Datum: the axis of a 50 mm round post, at its top face; y points back. Two M6 threads, 12.5 mm deep, lie in that face at x ±14, y 0.

On this piece lies a flat aluminium arm, 64 mm wide and 9 mm thick, that starts at y -26 and carries a specimen platform far behind the post. The arm has holes for M4 screws from above at x ±25.4, y 38 and at x 0, y -13; the screws reach 11 mm below it. The platform weighs 16 N at y 178, and accessories add up to 20 N at y 279. Sag at the platform blurs the image, so support the arm well. The arm must lie flat on top. Dry indoor use, 60 a year.

The arm's free length decides its sag, so the head reaches further back than forward: from y -26 to y 50, 76 mm wide. A head centred on the post would end at 38 and leave the arm 12 mm more to bend.

I mill it from 6061. The M6 screws into the post are sunk 7.5 mm, which hides their 6 mm heads under the arm, and 9.5 mm of metal stays below them. That sets the thickness at 17 mm.

Three M4 threads go right through for the arm. The load tips the arm about the head's rear edge with 6.6 N m. The front screw, 63 mm from that edge, could hold it alone with about 100 N.

CAD program (FreeCAD, mm):

```python
"""Front head."""

import FreeCAD as App
import Part
from FreeCAD import Vector

GRID = 25.4
POST_SCREW = 14
HEAD = 76
FRONT_HEAD_H = 17
FRONT_HEAD_Y = (-26, 50)
ARM_SCREWS = [(x, 38) for x in (-GRID, GRID)] + [(0, -13)]
UP = Vector(0, 0, 1)
CLEAR = {2: 2.4, 3: 3.4, 4: 4.5, 5: 5.5, 6: 6.6}


def level(points, z):
    return [Vector(x, y, z) for x, y in points]


def block(xs, ys, zs, radius=0, about=UP):
    """A block between limits, its edges along one axis rounded."""
    (x0, x1), (y0, y1), (z0, z1) = sorted(xs), sorted(ys), sorted(zs)
    solid = Part.makeBox(x1 - x0, y1 - y0, z1 - z0, Vector(x0, y0, z0))
    if not radius:
        return solid
    edges = [e for e in solid.Edges if e.tangentAt(e.FirstParameter).cross(about).Length < 1e-6]
    return solid.makeFillet(radius, edges)


def span(size, middle=0):
    return middle - size / 2, middle + size / 2


def drill(solid, points, way, d, depth):
    """Holes into a face that looks along way."""
    return solid.cut([Part.makeCylinder(d / 2, depth, p, way * -1) for p in points])


def counterbore(solid, points, way, d, sunk, through):
    solid = drill(solid, points, way, CLEAR[d], through)
    return drill(solid, points, way, {3: 6, 4: 8, 5: 9.5, 6: 11}[d], sunk)


HEAD_GRIP = 9.5

p = block(span(HEAD), FRONT_HEAD_Y, (0, FRONT_HEAD_H), 1)
p = counterbore(p, [Vector(x, 0, FRONT_HEAD_H) for x in span(2 * POST_SCREW)], UP, 6, FRONT_HEAD_H - HEAD_GRIP, FRONT_HEAD_H)
p = drill(p, level(ARM_SCREWS, FRONT_HEAD_H), UP, 4, FRONT_HEAD_H)

result = p
Part.show(result)
```
